- Guitar neck with heel and head, for six steel strings pulling 600 N.
- Datum: y from the body joint, z from the face under the fingerboard.
- Fingerboard: 43 mm wide at y = 375.5, widening 1° a side toward the body. Nut: the next 5.5 mm.
- Body: its end face stands 4° off square to the neck. Socket 18.5 mm deep, 26 mm wide at its mouth, flaring 8° a side inward and narrowing 3° a side downward. Heel height 74 mm.
- Truss rod: 6 x 9 x 380 mm from y = −18, under a 2 mm cover; its first 14 mm is a 7 mm barrel.
- Tuners: three a side, 33 mm apart. Rollers 6 mm thick and 23.5 mm long enter from the sides, buttons to the rear; two 2 mm wood screws each: from the roller's axis, one 10 mm toward the nut and 2.5 mm toward the head's face, the other 17.5 mm toward the tip and 2.5 mm toward the back.
- Head face gets a 2 mm veneer.
- 1,000 a year.

Mahogany is stable and routes cleanly, so the neck is one piece, routed from several sides and drilled in a jig. It is 18 mm thick at the heel and 16.5 mm at the head. The rod's channel is 11 mm deep, which leaves 5.5 mm of wood at its thinnest.

The tenon fits the socket's cheeks without play but is 18 mm long, 0.5 mm short of the bottom. Pressing it down therefore wedges the cheeks and draws the heel's shoulders onto the body.

The head tilts back 10° and is 17 mm thick without its veneer. Two slots, 12.5 mm wide, let the strings drop to the rollers. Each 6.2 mm bore crosses a 6.75 mm outer wall and the slot, then runs about 5 mm into the middle rib, so the roller is held at both ends. Round grooves clear the strings on their way in. The back's edges are rounded to 16 mm for the hand.

The model, in CadQuery:

```python
"""Neck."""

from math import cos, radians, sin, tan
import cadquery as cq

BASS, TREBLE = -1, 1
FAR = 600  # reach of trimming shapes
TAIL_DEPTH = 102
NECK_SLOPE = 3
PLAY = 0.1
SCALE = 670
JOINT_FRET = 14
NUT_W, NUT_T, ZERO_GAP, TAPER = 43, 5.5, 4, 1
NECK_SET = 1  # pitched back from the top
NECK_T, BACK_EDGE_R = (18, 16.5), 16  # wood at the heel and at the head
HEEL_H = 74
HEEL_R = 48
HEEL_TIP = (42, 8)
TENON_W, TENON_L, TENON_FLARE, TENON_DROP = 26, 18, 8, 0.5  # dovetail for a cutter of 82 degrees
TENON_TAPER = 3
ROD_L = 380
ROD_W = 6
ROD_H = 9
BARREL_L = 14
ROD_Y, BARREL_ROOM = -18, (8, 10)
COVER_T = 2
HEAD_TILT, HEAD_T, VENEER_T = 10, 19, 2
HEAD_L, HEAD_W, HEAD_TAPER, HEAD_CROWN, HEAD_CORNER, FLARE, FLARE_R = 138, 68.5, 4, 5, 6, 48, 9
SLOT_W, SLOT_WALL, SLOT_Y = 12.5, 6.75, (21, 96)
RAMPS, RAMP_R = [[(14.5, 14), (12.4, 42)], [(12.2, 36), (15.5, 72)], [(19.5, 13), (19.5, 20)]], 5  # ends of the grooves that clear the strings; D and G wind outward, away from the middle rib
ROLLER_Y = 29
ROLLER_PITCH = 33
LUGS = [(-2.5, -10), (2.5, 17.5)]
TUNER_PILOT = (1.4, 6)
ROLLER_BORE = (6.2, 24.5)


def slope(angle):
    return tan(radians(angle))


def fret_y(n):
    return SCALE * (2 ** (-n / 12) - 2 ** (-JOINT_FRET / 12))


def neck_half(y):
    return NUT_W / 2 + (NUT_Y - y) * slope(TAPER)


def head_half(y):
    return HEAD_W / 2 - (y - FLARE_END) * slope(HEAD_TAPER)


def spot(place, *point):
    return (place * cq.Location(point)).toTuple()[0]


def block(place, *size):
    """A block centred on a place."""
    return cq.Workplane(cq.Plane(place)).box(*size)


PITCH = NECK_SLOPE + NECK_SET
NUT_Y = fret_y(0) + ZERO_GAP
FLARE_END = (HEAD_W - NUT_W) / 2 / slope(FLARE) - NUT_T
CHANNEL = [(ROD_W + PLAY, ROD_H + COVER_T, ROD_Y + ROD_L + 2.1), (BARREL_ROOM[0], BARREL_ROOM[1] + COVER_T, ROD_Y + BARREL_L + 3)]  # width, depth, end
CHANNEL_R = 2.5
HEEL = cq.Location((0, 0, 0), (PITCH, 0, 0))  # the body's axes, seen from the neck
HEAD = cq.Location((0, NUT_Y + NUT_T, 0), (-HEAD_TILT, 0, 0))
TUNERS = [HEAD * cq.Location((side * head_half(y), y, -(HEAD_T + VENEER_T) / 2), (0, 0, side * HEAD_TAPER)) * cq.Location(cq.Plane((0, 0, 0), (0, 0, -1), (-side, 0, 0)))
          for side in (BASS, TREBLE) for y in [ROLLER_Y + k * ROLLER_PITCH * cos(radians(HEAD_TAPER)) for k in range(3)]]
TUNER_SIDES = [BASS] * 3 + [TREBLE] * 3
LUG_PLACES = [place * cq.Location((x, -side * y, 0)) for place, side in zip(TUNERS, TUNER_SIDES) for x, y in LUGS]


def cheek(side):
    """A cheek of the dovetail is the YZ plane of this place."""
    return cq.Location((side * TENON_W / 2, 0, 0), (0, side * TENON_TAPER, 0)) * cq.Location((0, 0, 0), (0, 0, side * TENON_FLARE))


def dovetail(length):
    part = block(HEEL * cq.Location((0, -length / 2, 0)), 2 * TENON_W, length, 2 * TAIL_DEPTH)
    for side in (BASS, TREBLE):
        part = part.cut(block(HEEL * cheek(side) * cq.Location((side * FAR / 2, 0, 0)), FAR, FAR, FAR))
    return part


def head_outline():
    tip = head_half(HEAD_L - HEAD_CROWN)
    outline = (
        cq.Workplane("XY", origin=(0, 0, -FAR / 2))
        .moveTo(tip, HEAD_L - HEAD_CROWN)
        .threePointArc((0, HEAD_L), (-tip, HEAD_L - HEAD_CROWN))
        .lineTo(-head_half(-FAR), -FAR)
        .lineTo(head_half(-FAR), -FAR)
        .close()
        .extrude(FAR)
        .edges("|Z").edges(">Y").fillet(HEAD_CORNER)
    )
    return outline.val().moved(HEAD)


def head_slot(side):
    middle = sum(SLOT_Y) / 2
    length = (SLOT_Y[1] - SLOT_Y[0]) / cos(radians(HEAD_TAPER))
    return (
        cq.Workplane(cq.Plane(HEAD))
        .center(side * (head_half(middle) - SLOT_WALL - SLOT_W / 2), middle)
        .slot2D(length + SLOT_W, SLOT_W, 90 + side * HEAD_TAPER)
        .extrude(2 * HEAD_T, both=True)
    )


def ramp(a, b):
    """A round hollow from a to b, which clears the strings on their way into a slot."""
    run = cq.Vector(*b) - cq.Vector(*a)
    end, bend = run.Length, RAMP_R * sin(radians(45))
    hollow = (
        cq.Workplane(cq.Plane((a[0], a[1], 0), run, (0, 0, 1)))
        .moveTo(-RAMP_R, 0)
        .threePointArc((-bend, bend), (0, RAMP_R))
        .lineTo(end, RAMP_R)
        .threePointArc((end + bend, bend), (end + RAMP_R, 0))
        .close()
        .revolve(360, (0, 0, 0), (1, 0, 0))
    )
    return hollow.val().moved(HEAD)


def neck_plan():
    """The taper, which flares out at the nut to well beyond the head."""
    wide, end = HEAD_W, NUT_Y + 2 * HEAD_L
    flare_y = NUT_Y + (wide - NUT_W / 2) / slope(FLARE)
    half = [(neck_half(-60), -60), (NUT_W / 2, NUT_Y), (wide, flare_y), (wide, end)]
    plan = (
        cq.Workplane("XY", origin=(0, 0, -FAR))
        .polyline(half + [(-x, y) for x, y in reversed(half)])
        .close()
        .extrude(2 * FAR)
    )
    for y, radius in ((NUT_Y, FLARE_R), (flare_y, 2 * BACK_EDGE_R)):
        plan = plan.edges("|Z").filter(lambda e: abs(e.Center().y - y) < 0.01).fillet(radius)
    return plan


def carved_neck():
    heel_y = spot(HEEL, 0, HEEL_TIP[1], -HEEL_H)[1]
    _, nape_y, nape_z = spot(HEAD, 0, (NECK_T[1] - HEAD_T * cos(radians(HEAD_TILT))) / sin(radians(HEAD_TILT)), -HEAD_T)
    _, tip_y, tip_z = spot(HEAD, 0, HEAD_L + 20, -HEAD_T)
    neck = (
        cq.Workplane("YZ", origin=(-2 * HEAD_W, 0, 0))
        .polyline([(-50, 20), (-50, -2 * HEEL_H), (heel_y, -2 * HEEL_H), (heel_y, -NECK_T[0]), (nape_y, nape_z), (tip_y, tip_z), (tip_y, 20)])
        .close()
        .extrude(4 * HEAD_W)
        .edges("|X")
        .filter(lambda e: abs(e.Center().z + NECK_T[0]) < 0.01 or abs(e.Center().z - nape_z) < 0.01)
        .fillet(HEEL_R)
        .intersect(neck_plan())
    )
    neck = (
        neck.edges()
        .filter(lambda e: abs(e.Center().x) > 1 and heel_y - 1 < e.Center().y < tip_y - 1 and e.BoundingBox().zmax < 0)
        .fillet(BACK_EDGE_R)
    )
    # heel and dovetail
    neck = neck.cut(block(HEEL * cq.Location((0, -FAR / 2, 0)), FAR, FAR, FAR))
    for side in (BASS, TREBLE):
        waste = (
            cq.Workplane("XZ")
            .polyline([(side * neck_half(0), 0), (side * HEEL_TIP[0] / 2, -HEEL_H), (side * HEAD_W, -HEEL_H)])
            .close()
            .extrude(-2 * HEEL_R)
        )
        neck = neck.cut(waste.val().moved(HEEL))
    neck = (
        neck.union(dovetail(TENON_L))
        .cut(block(cq.Location((0, 0, FAR / 2)), FAR, 2 * FAR, FAR))
        .cut(block(cq.Location((0, -FAR / 2, FAR / 2 - TENON_DROP)), FAR, FAR, FAR))
        .cut(block(HEEL * cq.Location((0, 0, -HEEL_H - FAR / 2)), FAR, FAR / 2, FAR))
    )
    # head
    return (
        neck.intersect(head_outline())
        .cut(block(HEAD * cq.Location((0, FAR / 2, FAR / 2 - VENEER_T)), FAR, FAR, FAR))
    )


neck = carved_neck()
for side in (BASS, TREBLE):
    neck = neck.cut(head_slot(side))
    for ends in RAMPS:
        neck = neck.cut(ramp(*[(side * x, y) for x, y in ends]))
for place in TUNERS:
    neck = neck.cut(cq.Workplane(cq.Plane(place)).cylinder(2 * ROLLER_BORE[1], ROLLER_BORE[0] / 2))
for place in LUG_PLACES:
    neck = neck.cut(cq.Workplane(cq.Plane(place)).cylinder(2 * TUNER_PILOT[1], TUNER_PILOT[0] / 2))
# truss rod channel, wider along the key barrel
for width, depth, end in CHANNEL:
    neck = neck.cut(block(cq.Location((0, end - FAR / 2, -depth / 2)), width, FAR, depth).edges("|Z").fillet(CHANNEL_R))

result = neck
```
